Between two upright side plates 40 mm apart, under a top plate, this wall closes the front of a swivelling yoke in a cane controller. It stands on the flat root of a spring arm, 23.5 mm below the top plate. Measured from the middle of its foot, the side plates have M3 clearance holes 3.3 and 16.5 mm up, on the wall's middle plane, and the arm has two at 5 mm to each side. The arm's root presses up with about 100 N. A pawl spring, 4 mm thick and pushing with about 1.5 N, points square at the wall 11 mm left of the middle and 9.5 mm up. It must go in from outside once the yoke is closed, and end 2.5 mm beyond the wall's inner face. Three a year.

All the joints come in through the edges, so thickness decides: 6 mm acetal leaves 1.5 mm on each side of an M3 thread. The plate is a plain laser-cut rectangle, 40 × 23.5 mm, that fills the space between sides, arm and top. The arm's 100 N is pure pressure on the foot and spreads over the plate's edge.

Each side edge has two M3 threads and the foot has two more, all 7 mm deep and tapped in a jig.

The pawl spring passes through an M5 threaded hole in the wall, and a set screw shuts it in. With the spring ending 2.5 mm inside, 3.5 mm of thread is left to hold the screw, plenty for 1.5 N. The hole lies between the two side threads, with at least 2 mm of acetal to each of them.

The part in CadQuery (millimetres):

```python
"""Front wall, lying on its inner face. The origin is 41.5 mm below the middle of its foot; y points up, and x to the left as seen from inside the yoke."""

from math import radians, tan
import cadquery as cq

THICK = 6
PITCH = {2: 0.4, 2.5: 0.45, 3: 0.5, 4: 0.7, 5: 0.8, 6.35: 1.27, 16: 1}
DRILL_BEYOND = 3  # pitches drilled past a blind thread
FLANGE_Z = 70
YOKE_INNER = 20
TOP_T = 5
YOKE_TOP_Z = FLANGE_Z - TOP_T
ARM_Z = 38.5
WALL_Z = ARM_Z + THICK / 2
WALL_SCREWS = [44.8, 58]
ARM_ROOT_SCREWS = [-5, 5]
EDGE_TAP = 7
BLOCK_FACE = YOKE_INNER - THICK
PAWL_Y = BLOCK_FACE - THICK / 2
PAWL_SPRING_Z = 51
SPRING_PLUG = (5, 5)


def on(point, way):
    """A place on an edge face; way points out of the material."""
    return cq.Location(cq.Plane(origin=point, xDir=(0, 0, 1), normal=way))


def tapped(size, depth):
    """A blind tapped hole, down from the origin, that ends in the drill's point."""
    drill_r = (size - PITCH[size]) / 2
    drill_depth = depth + DRILL_BEYOND * PITCH[size]
    return (
        cq.Workplane("XZ")
        .polyline([
            (0, 0),
            (size / 2, 0),
            (size / 2, -depth),
            (drill_r, -depth),
            (drill_r, -drill_depth),
            (0, -drill_depth - drill_r / tan(radians(59))),
        ])
        .close()
        .revolve(360, (0, 0, 0), (0, 1, 0))
    )


WALL_EDGE_HOLES = [on((way * YOKE_INNER, z, THICK / 2), (way, 0, 0)) for way in (-1, 1) for z in WALL_SCREWS]
WALL_FOOT_HOLES = [on((y, WALL_Z, THICK / 2), (0, -1, 0)) for y in ARM_ROOT_SCREWS]
WALL_OUTLINE = [(-YOKE_INNER, WALL_Z), (YOKE_INNER, WALL_Z), (YOKE_INNER, YOKE_TOP_Z), (-YOKE_INNER, YOKE_TOP_Z)]

wall = (
    cq.Workplane("XY")
    .polyline(WALL_OUTLINE)
    .close()
    .extrude(THICK)
    .pushPoints([(PAWL_Y, PAWL_SPRING_Z)])
    .circle(SPRING_PLUG[0] / 2)
    .cutBlind(THICK)
)

screw_hole = tapped(3, EDGE_TAP).val()
for place in WALL_EDGE_HOLES + WALL_FOOT_HOLES:
    wall = wall.cut(cq.Workplane(obj=screw_hole.moved(place)))

result = wall
```
